- Holds the neighbouring corners of two stacks of dock floats in a boat's float cage; 80 a year.
- Datum: midway between the two M12 bolts, which are 90 mm apart along the boat.
- It rests on the top of a 50 × 50 mm post, whose centre is 2 mm inboard of the datum. It may be welded there.
- The floats' flanges lie on top of it. The lower floats' bodies hang beside it with bevelled corners: each begins where the distance along the boat plus the distance outboard comes to 106 mm.
- Nuts go on from below, beside the post.
- Load: 2.3 kN upward on each bolt when the floats are under.
- Constantly wet with slurry.

One plate across the post's top serves both stacks. It is laser cut from 16 mm S355, welded on and painted.

The two 13.5 mm holes lie 45 mm each side of the middle. That is 20 mm outside the post, which leaves about 10 mm between nut and post.

The plate is 134 mm long and reaches 32 mm inboard and 40 mm outboard. A full rectangle of that size would touch the floats' bodies at its outboard corners, so these are cut off on a slant. About 22 mm then stays free, and the floats can shift a little without rubbing.

Each bolt bends the plate at the post's edge by 2.3 kN × 20 mm = 46 N m. Over its 72 mm width that is only 15 MPa.

The part in CadQuery (millimetres):

```python
"""Inner seat, drawn standing up: x runs along the boat and z outboard. The origin is the datum, at half the plate's thickness."""

import cadquery as cq

HEX = {
    6: (10, 4, 5.2, 7, 1, 6.6),
    8: (13, 5.3, 6.8, 9.2, 1.25, 9),
    10: (16, 6.4, 8.4, 11.4, 1.5, 11),
    12: (18, 7.5, 10.8, 14.4, 1.75, 13.5),
    16: (24, 10, 14.8, 19.6, 2, 17.5),
    20: (30, 12.5, 18, 24, 2.5, 22),
}
CLEAR = {d: sizes[5] for d, sizes in HEX.items()}
FLOAT_L = 1219
FLOAT_W = 914
FLOAT_HOLE = (FLOAT_W / 2 - 35, FLOAT_L / 2 - 45)
TAB_T = 16


def both_sides(points):
    """A symmetric outline from its right half."""
    return points + [(-u, v) for u, v in reversed(points)]


gap = FLOAT_L / 2 - FLOAT_HOLE[1]

result = (
    cq.Workplane("XZ")
    .polyline(both_sides([(gap + 22, -32), (gap + 22, 8), (gap - 15, 40)]))
    .close()
    .extrude(TAB_T / 2, both=True)
    .edges("|Y")
    .edges("not <Z")
    .fillet(10)
    .edges("|Y and <Z")
    .fillet(8)
    .faces("<Y")
    .workplane(origin=(0, 0, 0))
    .pushPoints([(-gap, 0), (gap, 0)])
    .hole(CLEAR[12])
)
```
